Please design the upper cover of the switch housing on a hand tiller. The tiller is a 30 mm square tube; measure along it from its end, and up from its middle plane, where this cover meets the lower half. Two 28 mm round handle tubes leave it left and right, centred 15 mm before the end.

The lower half's rim starts 77 mm before the end, 56 mm wide. It is 78 wide at 67 before, 94 wide from 4 to 16 beyond, and 62 wide at its end, 31 beyond. Three 3.5 mm tapping screws come up through it and reach 10 mm above the plane: two at 51 before, 26 mm off centre on each side, and one at 16 beyond on the centre line. Stay below 35 mm in height. Hands rest on it and it gets knocked. 300 a year.

Hands rest on this cover and it gets knocked, so it should be tough and free of sharp edges. ABS, injection moulded with a 3 mm wall, gives that together with the screw bosses in one shot. At 300 a year the tool has to be simple: everything opens straight up from the split plane, with no slides.

The walls lean 5° to release. The roof is 24 mm above the plane for the first 52 mm and slopes to 18 mm at the far end, and the outer edges above the plane are rounded to 4.5 mm. The tube's notch is 30.4 mm wide at its top and, with 1° of draft, 30.9 mm at the plane. The handle openings are 28.4 mm, 0.4 mm more than the tubes.

Three bosses, 7 mm across at the plane with 1° of draft, reach the roof. Their 2.9 mm pilot holes let the tapping screws cut their own thread. The pilots run on into the roof and leave 2.1 mm there, so no thick lump of plastic forms and sinks the surface.

CAD program (CadQuery, mm):

```python
"""Pod top: x along the tiller, whose tube ends at x = 143; y across it; z up from the plane where the two halves meet."""

import math
import cadquery as cq


def sin(degrees):
    return math.sin(math.radians(degrees))


def cos(degrees):
    return math.cos(math.radians(degrees))


def tan(degrees):
    return math.tan(math.radians(degrees))


TILLER_TUBE = 30
GRIP_D = 28
GRIP_LEG = 90
GRIP_AT = 128
POD_PLAN = [(66, 28), (76, 39), (147, 47), (159, 47), (174, 31)]  # along the tiller, and half its width
POD_FACES = {1: [(66, 24), (118, 24), (174, 18)], -1: [(66, 26), (134, 37), (174, 37)]}  # along the tiller, and how far its top and its underside lie from the grips' plane
POD_DEEP = POD_FACES[-1][-1][1]
POD_WALL, POD_EDGE, POD_LEAN, POD_DRAFT = 3, 4.5, 5, 1
POD_SCREWS = [(92, -26), (92, 26), (159, 0)]


def symmetric(corners):
    return corners + [(-x, y) for x, y in corners[::-1]]


def pod_body(wall=0):
    """The outside of the faceted top half of the switch pod, or with its wall its inside."""
    face, start = [(x, z - POD_EDGE) for x, z in POD_FACES[1]], -POD_EDGE
    profile = (
        cq.Workplane("XZ")
        .polyline([(face[0][0], 2 * start), *face, (face[-1][0], 2 * start)])
        .close()
        .extrude(POD_PLAN[-1][0], both=True)
    )
    core = (
        cq.Workplane("XY", origin=(0, 0, start))
        .polyline([(x, -y) for x, y in POD_PLAN] + POD_PLAN[::-1])
        .close()
        .offset2D(POD_EDGE * (sin(POD_LEAN) - 1) / cos(POD_LEAN), "intersection")
        .extrude(POD_DEEP + POD_EDGE, taper=POD_LEAN)
        .intersect(profile)
    )
    shells = core.solids().shell(POD_EDGE - wall).val().Shells()  # grown to size, which rounds every edge
    body = cq.Solid.makeSolid(max(shells, key=lambda shell: shell.Area()))
    above = cq.Workplane("XY").box(400, 400, 100, centered=(True, True, False))
    return cq.Workplane(obj=body).intersect(above)


def pod_cones(d, draft):
    """Drafted bosses or pilot holes at the pod's screws, of the diameter d where they start."""
    cone = cq.Solid.makeCone(d / 2, d / 2 + POD_DEEP * tan(draft), POD_DEEP)
    return cq.Workplane("XY").pushPoints(POD_SCREWS).eachpoint(lambda place: cone.moved(place))


def pod_half(boss):
    room = (
        pod_body(POD_WALL)
        .cut(pod_cones(boss, POD_DRAFT))
        .faces("%CONE")
        .edges()
        .filter(lambda edge: edge.IsClosed() and edge.Center().z > 1)
        .fillet(POD_WALL / 3)
    )
    half = TILLER_TUBE / 2 + 0.2
    notch = (
        cq.Workplane("YZ", origin=(POD_PLAN[0][0], 0, 0))
        .polyline(symmetric([(half, -half), (half * (1 + tan(POD_DRAFT)), 0), (half, half)]))
        .close()
        .extrude(2 * POD_WALL)
    )
    grips = (
        cq.Workplane("XZ", origin=(GRIP_AT, 0, 0))
        .circle((GRIP_D + 0.4) / 2)
        .extrude(GRIP_LEG, both=True)
    )
    return pod_body().cut(room).cut(notch).cut(grips)


# cored down into the wall, so that the bosses leave no sink marks
pilots = pod_body(0.7 * POD_WALL).intersect(pod_cones(2.9, -0.6))
top = pod_half(7).cut(pilots)

result = top
```
